A bright trim ring is wanted round the wide-angle camera in a robot's dark nylon face, to finish the opening and catch the eye of the person spoken to. The face has a flat round seat, 19 mm across, with a 16.2 mm bore at least 4 deep; measured forward from that seat, the 12 mm lens barrel ends at 3 mm and its glass dome at 5.5, and the camera sees 170°, so nothing may stand in front of the barrel's end. It carries no load but is wiped often, and a year's supply is 100.

Solid metal has no bright coating that wiping could wear through, so I turn the ring from 6061 bar in one chucking and polish it. Plated plastic would need a mould or a printed blank with a lot of smoothing.

It is 19 mm across, like its seat, and 3 mm high. Its front is then level with the end of the lens barrel, and only the dome stands ahead of it, so the 170° view stays free. A 2 mm chamfer takes the outer edge back and leaves a narrow flat round the lens.

The bore is 12.5 mm, a quarter of a millimetre clear of the barrel all round. Behind the seat, a 16 mm spigot reaches 3.5 mm into the face; it centres the ring and gives the adhesive a 0.1 mm gap. A small chamfer at its end helps it in.

CAD program (CadQuery, mm):

```python
"""Camera ring."""

import cadquery as cq

EDGE = 0.5
RING_D, RING_H, RING_EDGE, RING_BORE, RING_SPIGOT, RING_SINK = 19, 3, 2, 12.5, 16, 3.5


ring = (
    cq.Workplane("XY")
    .circle(RING_D / 2)
    .extrude(RING_H)
    .faces(">Z")
    .edges()
    .chamfer(RING_EDGE)
    .faces("<Z")
    .workplane()
    .circle(RING_SPIGOT / 2)
    .extrude(RING_SINK)
    .faces("<Z")
    .edges()
    .chamfer(EDGE)
    .faces("<Z")
    .workplane()
    .hole(RING_BORE)
)

result = ring
```
